Setters read a pump's flow setting from a small dial on top of the housing. Your part is the hand that shows it.

It sits on the end of a spindle, 8 mm across with an M4 thread in the middle, and is clamped by an M4 x 6 button-head screw with a 7.6 mm head. The spindle's end stands 0.5 mm above the dial and turns through 15°. The dial's marks are 5° apart and run from 16.5 to 21.5 mm from the spindle's axis. The dial's hole round the spindle is 9 mm wide.

Expect oil mist, wiping rags and the odd knock, but no working load. Quantity: 1,200 a year.

A flat hand needs no tooling if it is laser-cut, and stainless 304 sheet stays readable in oil mist without a coating.

- It is 1.5 mm thick, stiff enough for a rag or a knock. The M4 x 6 screw keeps 4.5 mm of thread in the spindle.
- The round end is 10 mm across, so it covers the spindle, the screw head's seat and the dial's 9 mm hole. The screw passes through a 4.2 mm hole.
- From there the hand tapers to a tip 1 mm wide, 16 mm from the axis. At that radius the marks are 1.4 mm apart, so the tip points at one mark only. It ends 0.5 mm short of them and hides none.
- Only the clamped screw fixes its angle. That lets the fitter line it up on the bench, but a hard knock can shift it.

CAD program (FreeCAD, mm):

```python
"""Pointer."""

import FreeCAD as App
import Part
from FreeCAD import Vector

POINTER_L = 16
POINTER_T = 1.5

sides = Part.makePolygon([
    Vector(0, 5, 0),
    Vector(-POINTER_L, 0.5, 0),
    Vector(-POINTER_L, -0.5, 0),
    Vector(0, -5, 0),
])
nose = Part.Arc(Vector(0, -5, 0), Vector(5, 0, 0), Vector(0, 5, 0)).toShape()
outline = Part.Wire(sides.Edges + [nose])

pointer = Part.Face(outline).extrude(Vector(0, 0, POINTER_T))
pointer = pointer.cut(Part.makeCylinder(4.2 / 2, POINTER_T + 2, Vector(0, 0, -1)))

result = pointer
Part.show(result)
```
